The top and the bottom of an outdoor battery cabinet's door each need one length of seal, 2,000 a year, to keep out strong water jets. Measured inward from the cabinet's outer edge, the door's flat inner face begins at 5 and the frame's sealing lip is flat from 14.2 to 19.2; locked, door and lip stand 5 apart, and flexing of the door may add 0.6. It joins two upright lengths, whose centre lines are 564 apart, at corners 18 in from the edge, and since two hand-turned locks draw the door shut, it may push back with no more than 0.15 N per mm.

Low force and a wide range of gap call for a hollow section, which folds as it is squeezed where a solid strip has to be crushed. I use a D of closed-cell EPDM foam, 12 wide and 8 high with a 1.2 wall, cut from an extruded, self-adhesive profile. Closed cells don't soak up water.

Squeezed from 8 to 5 it gives up 37.5% of its height; with the door flexed by 0.6 it still gives up 30%. I estimate 0.1 N/mm with the air inside free to escape, to be tested.

Its centre line runs 18 from the edge, so the crown meets the lip's flat and the whole 12 mm base lies on the door's flat. Both ends are mitred at 45°: 564 long on the centre line, 576 on the outer side. The mitres are bonded to the upright lengths, leaving no open end at the corners.

Without a vent, that would also shut the air in. Squeezed to 5, the hollow loses about a third of its volume, which would raise the air's pressure by some 0.05 N/mm²; over a contact about 8 wide that adds up to 0.4 N/mm, far past the 0.15 allowed. So the gasket has two 2 mm holes through the side wall that faces into the cabinet, 2.5 above the base and 150 either side of the middle. They open only to the dry side. At the mitres the glue goes on the cut walls alone and leaves the hollow free, so the holes vent the upright lengths too.

CAD program (FreeCAD, mm):

```python
"""Door cross gasket. Its centre line runs along x, with its middle at x = 0; +y is outward, toward the cabinet's edge, and z = 0 is the door's inner face."""

import FreeCAD as App
import Part
from FreeCAD import Vector

WIDTH = 600
HEIGHT = 800
GASKET_T = 8
GASKET_W, GASKET_WALL, GASKET_INSET = 12, 1.2, 18  # a hollow D, with its crown on the lip's flat
GASKET_FRAME = (WIDTH - 2 * GASKET_INSET, HEIGHT - 2 * GASKET_INSET)
VENT_D, VENT_X, VENT_Z = 2, 150, 2.5  # across, either side of the middle, above the base


def d_wire(inset):
    """The D's outline in the YZ plane, moved inwards by inset."""
    r = GASKET_W / 2 - inset
    z = GASKET_T - GASKET_W / 2
    sides = Part.makePolygon([Vector(0, -r, z), Vector(0, -r, inset), Vector(0, r, inset), Vector(0, r, z)])
    crown = Part.Arc(Vector(0, r, z), Vector(0, 0, z + r), Vector(0, -r, z))
    return Part.Wire(sides.Edges + [crown.toShape()])


def gasket_section():
    """A hollow D of skinned, closed-cell EPDM sponge with an adhesive back, at its free height; vented and squeezed to 5, it should push with about 0.1 N a mm, an estimate."""
    return Part.makeFace([d_wire(0), d_wire(GASKET_WALL)], "Part::FaceMakerBullseye")


length = GASKET_FRAME[0]

half = length / 2 + GASKET_W
gasket = gasket_section().translated(Vector(-half, 0, 0)).extrude(Vector(2 * half, 0, 0))

# Vents through the side wall that faces into the cabinet; the glue at the mitres leaves the hollow free
for x in (-VENT_X, VENT_X):
    gasket = gasket.cut(Part.makeCylinder(VENT_D / 2, GASKET_W, Vector(x, -GASKET_W, VENT_Z), Vector(0, 1, 0)))

# 45 degree mitres at both ends
mitred = Part.Face(Part.makePolygon([
    Vector(-length / 2 + GASKET_W, -GASKET_W, -1),
    Vector(length / 2 - GASKET_W, -GASKET_W, -1),
    Vector(length / 2 + GASKET_W, GASKET_W, -1),
    Vector(-length / 2 - GASKET_W, GASKET_W, -1),
    Vector(-length / 2 + GASKET_W, -GASKET_W, -1),
])).extrude(Vector(0, 0, GASKET_T + 2))

result = gasket.common(mitred)
Part.show(result)
```
